- A sprung finger on a battery gripper. It holds the drone down while the battery leaves its plug, and also presses the battery's power button.
- Datum: axis of its guide bore; z = 0 is the plate on which it rests.
- Guide: bore 14.2, 42 deep, with a slot 4.6 wide toward the front. Its wall and the rest plate end 9.5 in front of the axis.
- Spring: 10 outside, 45 long when fitted, its upper end at z = 48. It gives 19 N at rest and 25 N when pushed in by 7.
- Must press on the drone's back 11.7 in front of the axis, starting 14 below z = 0. The battery's end is 9.5 in front of the axis.
- The edge of a flap hangs 15 in front of the axis.
- Power button: in a round recess 14 across, 1.2 deep.
- Travel 8. Inside a closed, climate-controlled housing that stands outdoors. 60 a year.

The push lands 11.7 mm off the guide's axis, so the finger wants to cock and jam. I answer with length: a piston 13.6 mm across and 34 mm long. With a friction of 0.3, the side forces cost 2 x 0.3 x 11.7 / 34, about a fifth of the push, and the finger still slides.

In front hangs a blade, 10 x 2.4 mm, joined to the piston by a key 4 mm wide that runs in the slot and stops it from turning. The blade clears the battery's end by 1 mm and the flap by 2 mm, which is why it is flat and not round. At 10 mm wide it also enters the button's recess. Its tip is 14 mm below the rest plate, with edges broken by 0.5 mm.

The piston is hollow, 10.6 mm inside with a 3 mm floor, so the spring sits within it and adds little height. PA12 slides well dry, and printing makes piston, key and blade in one.

CAD program (CadQuery, mm):

```python
"""Button finger."""

import cadquery as cq

BATTERY_L = 108
CASE_Z = 7
FINGER_Y = -44.5
FINGER_PISTON = (13.6, 34)
FINGER_FLOOR = 3
FINGER_KEY = 4
FINGER_PLAY = 0.3
BLADE_Y, FINGER_BLADE, FINGER_OUT, FINGER_TIP = -BATTERY_L / 2 - 2.2, (10, 2.4), 7, 0.5  # the tip stands CASE_Z + FINGER_OUT below the rest plate; FINGER_TIP breaks its edges
FINGER_SPRING = (1, 10, 14, 67, 45)  # wire, outside, coils, free and fitted length: 19 N at rest, 25 N when pushed in by 7


(d, h), ahead = FINGER_PISTON, BLADE_Y - FINGER_Y
blade = (
    cq.Workplane("XY", origin=(0, ahead, -CASE_Z - FINGER_OUT))
    .rect(*FINGER_BLADE)
    .extrude(h + CASE_Z + FINGER_OUT)
    .faces("<Z")
    .edges()
    .chamfer(FINGER_TIP)
)
piston = cq.Workplane("XY").circle(d / 2).extrude(h)
key = cq.Workplane("XY").center(0, ahead / 2).rect(FINGER_KEY, -ahead).extrude(h)
bore = (
    cq.Workplane("XY")
    .workplane(offset=FINGER_FLOOR)
    .circle(FINGER_SPRING[1] / 2 + FINGER_PLAY)
    .extrude(h)
)
finger = blade.union(piston.union(key)).cut(bore)

result = finger
```
